Cell cultures of 0.8 to 2.2 L must be visible in a container of at least 2.8 L that works at up to 0.6 bar and bears three times that. With heights from the bench, it hangs by a flange in a soft seat at 253 mm, 145 mm in bore and 154 mm across, inside a steel ring of 145 mm bore; the lid's 4 mm O-ring, 137 mm inside, seals on it at 261 mm under 420 N from each of six nuts, and the lid's 128 mm spigot dips to 258 mm. Baffles reach 62 mm from the axis down to 48 mm, a pipe hangs to 33 mm within 45 mm of the axis, and a heating blanket wraps the outside from 45 to 221 mm; it is washed by hand and autoclaved at 121 °C, and 300 are made a year.

Borosilicate glass is clear and stands the autoclave's temperature changes. At 300 a year it is formed from tube on a glass lathe and annealed.

The bore is 130 mm, 1 mm clear of the lid's spigot and 3 mm of the baffles. With a 4 mm wall the body is 138 mm and passes the steel ring with 3.5 mm all round. Up to the lid's spigot the straight part holds 13,270 mm² x 216 mm = 2.9 L and the bottom 0.2 L.

At 1.8 bar the wall sees 0.18 x 65 / 4 = 2.9 MPa, against about 7 MPa usually allowed. A flat bottom would see 0.75 x 0.18 x (65 / 4)² = 36 MPa, so it is dished to a 140 mm radius. Its 16 mm corner sees about 1.6 x 0.18 x 136 / (2 x 4) = 4.9 MPa and ends at 42 mm, just below the blanket.

The flange is 8 mm thick and ground flat on top for the O-ring. A 3.5 mm radius eases the stress below it and ends where the seat begins.

The model, in CadQuery:

```python
"""Vessel."""

from math import sqrt
import cadquery as cq

BORE, GLASS_WALL, GLASS_BOTTOM, GLASS_TOP, GLASS_FLANGE = 130, 4, 14, 261, 154
RING_Z, RING_T, CUSHION_T = 245, 6, 2

top = GLASS_TOP

outer, under = BORE / 2 + GLASS_WALL, RING_Z + RING_T + CUSHION_T


def dished(inset):
    r, crown, z = outer - inset, 140 - inset, GLASS_BOTTOM + inset
    knuckle = 16 - inset
    # the knuckle is tangent to the crown and to the wall
    x = r - knuckle
    drop = sqrt((crown - knuckle) ** 2 - x ** 2)
    k = crown / (crown - knuckle)
    return (
        cq.Workplane("XZ")
        .moveTo(0, z)
        .radiusArc((x * k, z + crown - drop * k), -crown)
        .tangentArcPoint((r, z + crown - drop), relative=False)
        .lineTo(r, top)
        .lineTo(0, top)
        .close()
        .revolve(360, (0, 0, 0), (0, 1, 0))
    )


flange = (
    cq.Workplane("XY", origin=(0, 0, under))
    .circle(GLASS_FLANGE / 2)
    .extrude(top - under)
)

glass = (
    dished(0)
    .union(flange)
    .faces("%PLANE")
    .faces("<Z")
    .edges(cq.selectors.RadiusNthSelector(0))
    .fillet(3.5)
    .cut(dished(GLASS_WALL))
)

result = glass
```
